A welded box, 390 mm wide and 290 mm high with 15 mm walls, holds a robot arm out from its carriage. It needs a foot by which it can be bolted on and taken off again without losing its position. The carriage offers a milled seat 520 mm wide and 340 mm high. From the seat's centre it has M16 threads at ±228 mm across by ±50 and ±125 mm up, and two 10 mm dowels at ±228 mm on the centre line. The arm tilts the joint with up to 7.5 kN m about the level axis. Twenty are made a year, for indoor use.

To keep every screw outside the box, where a key can reach it, the foot is 500 × 310 mm. The screws stand 33 mm outside the side walls, and there is 10 mm above and below the box for the weld. It is S355 plate, plasma cut and welded to the box, then faced to 28 mm, drilled and reamed, so that weld distortion is machined away.

Tilting about the lower edge, the top two screws take about 8 kN each. At 33 mm from the wall, over a 75 mm strip, that gives 8,000 × 33 / (75 × 28² / 6) = 27 MPa. The middle carries little, so a 280 × 180 mm window with 40 mm corners takes out 10.8 kg. A reamed hole takes the dowel at -228 mm. It is 10.02 mm wide, which leaves an m6 dowel only 0.005 to 0.014 mm of play. Foot and carriage are reamed apart, and their 456 mm between dowels can't be relied on to agree so closely, so with two round holes the foot might not go on. The dowel at +228 mm therefore has a milled slot 10.02 mm wide and 12 mm long, lying along the line between the dowels. It gives way by about 1 mm to either side, and still keeps the foot from turning about the first dowel.

The part in CadQuery (millimetres):

```python
"""Riser foot."""

import cadquery as cq

DOWEL_LOOSE = 10.02
RISER_FOOT = (500, 310, 28)  # foot and plate are faced after welding
RISER_PINS = [(-228, 0), (228, 0)]
RISER_SCREWS = [(x, y) for x in (-228, 228) for y in (-125, -50, 50, 125)]
CLEARANCE = {16: 17.5}

width, height, thick = RISER_FOOT

window = (
    cq.Workplane("XY")
    .rect(280, 180)
    .extrude(thick)
    .edges("|Z")
    .fillet(40)
)

result = (
    cq.Workplane("XY")
    .rect(width, height)
    .extrude(thick)
    .edges("|Z")
    .fillet(12)
    .faces(">Z")
    .workplane(origin=(0, 0, 0))
    .pushPoints(RISER_SCREWS)
    .hole(CLEARANCE[16])
    .pushPoints(RISER_PINS[:1])
    .hole(DOWEL_LOOSE)
    # along the line between the dowels, as foot and carriage are reamed apart
    .pushPoints(RISER_PINS[1:])
    .slot2D(12, DOWEL_LOOSE)
    .cutThruAll()
    .cut(window)
)
```
